Job: the front half of a toy robot's left shoulder ball. The ball turns in the torso, and the arm lifts inside it. A child poses both by hand.

From the ball's centre, x forward, y outward along the swing axis, z up:
- Torso socket: a 13.3 mm bore from y = -10.2 to -14.6, closed round the ball's stub in two halves. Between its lips lies a 15.4 mm groove for an O-ring 13 x 1.5, which must be squeezed by a fifth.
- Arm stem: a hub 12.6 mm wide, bored 7.15 mm along x, with a recess 12.4 mm across and 2.1 deep in each face. Its neck, 12.6 mm thick, swings from straight down to 62 degrees outward and must stop there.
- Rear half: meets at x = 0, and has a 2.2 mm hole at y = -3.5, z = 10.8, and on the hub's axis a 7 mm seat with its floor at x = -9.3. One 2.3 x 8 screw comes from behind on the hub's axis, with its head seated at x = -12.7.
- Load: 67 N sideways on the fist, 78 mm below the centre.

Two motions cross in one ball, and one screw has to close it. The half is injection moulded in ABS, with a radius of 15.8 mm and a wall of 1.6.

The lift pivot is part of this half: a 7 mm post that passes through the stem's hub and ends on the floor of the rear half. The screw bites into the post, so it clamps the halves on each other and not on the hub, which stays free to turn.

A slot 12.7 mm wide lets the neck swing, and its ends are the stops. A 2 mm peg keeps the halves from turning on the screw.

Toward the torso stands half of a 13 mm stub, which leaves the O-ring 1.2 mm for its 1.5 mm cord. A 16.4 mm flange behind the socket keeps the ball in. The load bends the stub with 67 x 78 = 5,200 N mm. With a 2 mm wall that is 31 MPa, if both halves act as one; the joint needs a test.

The model, in build123d:

```python
"""Shoulder front left."""

from functools import cache
from math import acos, copysign, cos, radians, sin, tan
from build123d import *

WALL = 1.6
DRAFT = 0.6  # bosses, ribs and bores
PLAY = 0.2
GROOVE = 0.2  # depth of the tick on the cap
SEAM = 0.05  # each half stands this far off its parting plane
LIFT_LOW, LIFT_HIGH = 0, 62  # from square to the swing axis
PILOT = 1.8
CLEAR_D = 2.6
WELL_D = 5.2
TONGUE = 1.4  # thickness of a journal's flange where none is given
RIB = 1.2
BALL_R, BALL_FLAT, BALL_FACE, SHIELD_R = 15.8, 10, 15.7, 16.5
SHIELD = ((-12, -9.5), (-2, -10, 6), (8, -6, 7), (8, 6, 7), (1.5, 10, 2), (1.5, 18), (-12, 18))
SOCKET_L = 4.4
JOURNAL_D, STUB_D, RING_CORD = 10, 13, 1.5  # an O-ring, squeezed by a fifth, holds each joint of the arms
GLAND_D, STUB_GLAND = (d + 2 * 0.8 * RING_CORD for d in (JOURNAL_D, STUB_D))
JOURNAL_WALL = 2
FLANGE_T = 1.9
STUB_FLANGE = 16.4
BALL_PEG, BALL_SCREW_X, PIVOT_TIP = (-3.5, 10.8), -12.7, -9.3
HUB_W = 12.6
STEM_D = 12.6
PIVOT_D = 7
HUB_GLAND = 4.2
X, Y, Z = Vector(1, 0, 0), Vector(0, 1, 0), Vector(0, 0, 1)
AXES = {"X": X, "Y": Y, "Z": Z}


def face_of(corners):
    """A flat face through corners (u, v) or (u, v, radius)."""
    points, edges, ends = [Vector(*c[:2]) for c in corners], [], []
    for k, corner in enumerate(corners):
        here, radius = points[k], corner[2] if len(corner) > 2 else 0
        back, on = (points[k - 1] - here).normalized(), (points[(k + 1) % len(points)] - here).normalized()
        half = acos(max(-1, min(1, back.dot(on)))) / 2
        ends.append((here + back * radius / tan(half), here + on * radius / tan(half)))
        if radius:
            edges.append(Edge.make_three_point_arc(ends[-1][0], here + (back + on).normalized() * (radius / sin(half) - radius), ends[-1][1]))
    edges += [Edge.make_line(a[1], b[0]) for a, b in zip(ends, ends[1:] + ends[:1]) if (a[1] - b[0]).length > 1e-6]
    return Face(Wire(edges))


def grown(corners, by):
    """The same outline, moved out all round (in, if negative)."""
    points = [Vector(*c[:2]) for c in corners]
    hand, out = copysign(1, sum(a.cross(b).Z for a, b in zip(points, points[1:] + points[:1]))), []
    for k, corner in enumerate(corners):
        a, b = (points[k] - points[k - 1]).normalized(), (points[(k + 1) % len(points)] - points[k]).normalized()
        moved = points[k] + (a + b).cross(Z) * hand * by / (1 + a.dot(b))
        radius = max(corner[2] + by * copysign(1, a.cross(b).Z * hand), 0.2) if len(corner) > 2 and corner[2] else 0
        out.append((moved.X, moved.Y, radius))
    return out


def plane_at(axis, level):
    """Sketches square to X have (y, z) as their coordinates, to Y (x, z), and to Z (x, y)."""
    return {"X": Plane.YZ.offset(level), "Y": Plane.XZ.offset(-level), "Z": Plane.XY.offset(level)}[axis]


def prism(axis, corners, start, end, draft=0.0):
    """An outline drawn out along an axis from start to end; with draft it narrows toward the end."""
    if not draft:
        return Solid.extrude(plane_at(axis, start) * face_of(corners), AXES[axis] * (end - start))
    top = grown(corners, -abs(end - start) * tan(radians(draft)))
    return Solid.make_loft([plane_at(axis, level) * face_of(c).outer_wire() for level, c in ((start, corners), (end, top))], ruled=True)


def oblong(u0, u1, v0, v1, radius=0.0):
    return [(u0, v0, radius), (u1, v0, radius), (u1, v1, radius), (u0, v1, radius)]


def stroke(a, b, width):
    """The outline of a slot with round ends about a and b."""
    a, b = Vector(*a), Vector(*b)
    on = (b - a).normalized() * width / 2
    side = on.cross(Z)
    return [(p.X, p.Y, width / 2) for p in (a - on - side, a - on + side, b + on + side, b + on - side)]


def rod(axis, at, d, start, end, draft=0.0):
    """A round pin along an axis, d across at its start; with draft it narrows toward its end."""
    base = Plane(plane_at(axis, start).from_local_coords((*at, 0)), z_dir=AXES[axis] * copysign(1, end - start))
    if not draft:
        return Solid.make_cylinder(d / 2, abs(end - start), base)
    return Solid.make_cone(d / 2, d / 2 - abs(end - start) * tan(radians(draft)), abs(end - start), base)


def turned(profile):
    """A profile of (radius, height) corners, revolved about Z."""
    return Solid.revolve(Plane.XZ * face_of(profile), 360, Axis.Z)


def beyond(axis, side, level=SEAM):
    """All that lies on the other side of a parting plane than the piece."""
    return prism(axis, oblong(-300, 300, -300, 300), side * level, -side * 100)


def shaped(first, plus=(), less=(), inside=None):
    """One tool body out of several: the first with others added, others taken away, and clipped."""
    with BuildPart() as tool:
        add(first)
        for shapes, mode in ((plus, Mode.ADD), (less, Mode.SUBTRACT), (inside, Mode.INTERSECT)):
            if shapes:
                add(shapes, mode=mode)
    return tool.part


SOCKET_END = -BALL_FLAT - PLAY


def arm_slot(more=0.0):
    """What the stem's neck sweeps in the ball: its ends are the stops of the lift."""
    r, ends = STEM_D / 2 + 0.05 + more, [(20 * sin(radians(a)), -20 * cos(radians(a))) for a in (LIFT_LOW, LIFT_HIGH)]
    return shaped([Rot(a, 0, 0) * rod("Z", (0, 0), 2 * r, -9.5, -20) for a in (LIFT_LOW, LIFT_HIGH)],
                  plus=prism("X", [*ends, *((y / 2, z / 2) for y, z in ends[::-1])], -r - 0.02, r + 0.02))


def ball(side, radius, inset=0.0):
    """Half a sphere, with a flat toward the torso and one on its face."""
    return shaped(Rot(0, 90, 0) * Solid.make_sphere(radius - inset), inside=prism("X", oblong(inset - BALL_FLAT, 20, -20, 20), -side * (1 + inset), side * (BALL_FACE - 0.8 - inset), 1))


STUB_END = SOCKET_END - SOCKET_L - 0.25


def journal(d, flange, start, end, thick=TONGUE):
    """A pivot along z with a flange at its end; the flange is tapered for draft."""
    on = copysign(1, end - start)
    return turned([(0, start), (d / 2, start), (d / 2, end), (flange / 2, end + on * 0.1), (flange / 2, end + on * (thick - 0.15)), (0, end + on * (thick + 0.15))])


def stub_bore(more=0.0):
    return rod("Y", (0, 0), STUB_D - 2 * (JOURNAL_WALL - more), -7.5, STUB_END - 3)


def shoulder_half(side):
    bosses = [rod("X", (0, 0), PIVOT_D + 2 if side > 0 else JOURNAL_D, side * (HUB_GLAND + 0.15), side * 20, -DRAFT), rod("X", BALL_PEG, 4.2, 0, side * 20, -DRAFT)]
    if side < 0:  # ribs keep the friction ring in the hub
        bosses += [Rot(turn, 0, 0) * prism("X", oblong(-RIB / 2, RIB / 2, -GLAND_D / 2, GLAND_D / 2), -HUB_W / 2 - 0.15, -20, -DRAFT) for turn in (0, 90)]
    with BuildPart() as half:
        add(ball(side, BALL_R))
        add(shaped(prism("X", SHIELD, -20, 20), inside=ball(side, SHIELD_R)))
        add([rod("X", (0, 0), d, side * 12, side * x) for d, x in ((14.5, BALL_FACE - 0.4), (10.5, BALL_FACE))])
        add(Rot(90, 0, 0) * journal(STUB_D, STUB_FLANGE, BALL_FLAT - 1, -STUB_END, FLANGE_T))
        add(beyond("X", side), mode=Mode.SUBTRACT)
        add(shaped(ball(side, BALL_R, WALL), less=bosses), mode=Mode.SUBTRACT)
        add([arm_slot(), stub_bore()], mode=Mode.SUBTRACT)
        if side > 0:  # the screw draws the pivot's tip onto the floor of the other half
            add([rod("X", (0, 0), PIVOT_D, HUB_W / 2, PIVOT_TIP, DRAFT), rod("X", BALL_PEG, 2, 1, -2.5)])
            add(rod("X", (0, 0), PILOT, PIVOT_TIP, BALL_FACE - 5.5, 0.5), mode=Mode.SUBTRACT)
            add(prism("X", stroke((0, 0), (0, 4.2), 0.6), BALL_FACE - GROOVE, 20), mode=Mode.SUBTRACT)  # the tick on the cap
        else:
            add([rod("X", (0, 0), PIVOT_D, -3, PIVOT_TIP, DRAFT), rod("X", (0, 0), CLEAR_D, -5, -20, -DRAFT), rod("X", (0, 0), WELL_D - 0.2, BALL_SCREW_X, -20, -1),
                 rod("X", BALL_PEG, 2.2, 0, -7, DRAFT)], mode=Mode.SUBTRACT)
    return half.part


@cache
def make_shoulder_front_left():
    return shoulder_half(1)


result = make_shoulder_front_left()
```
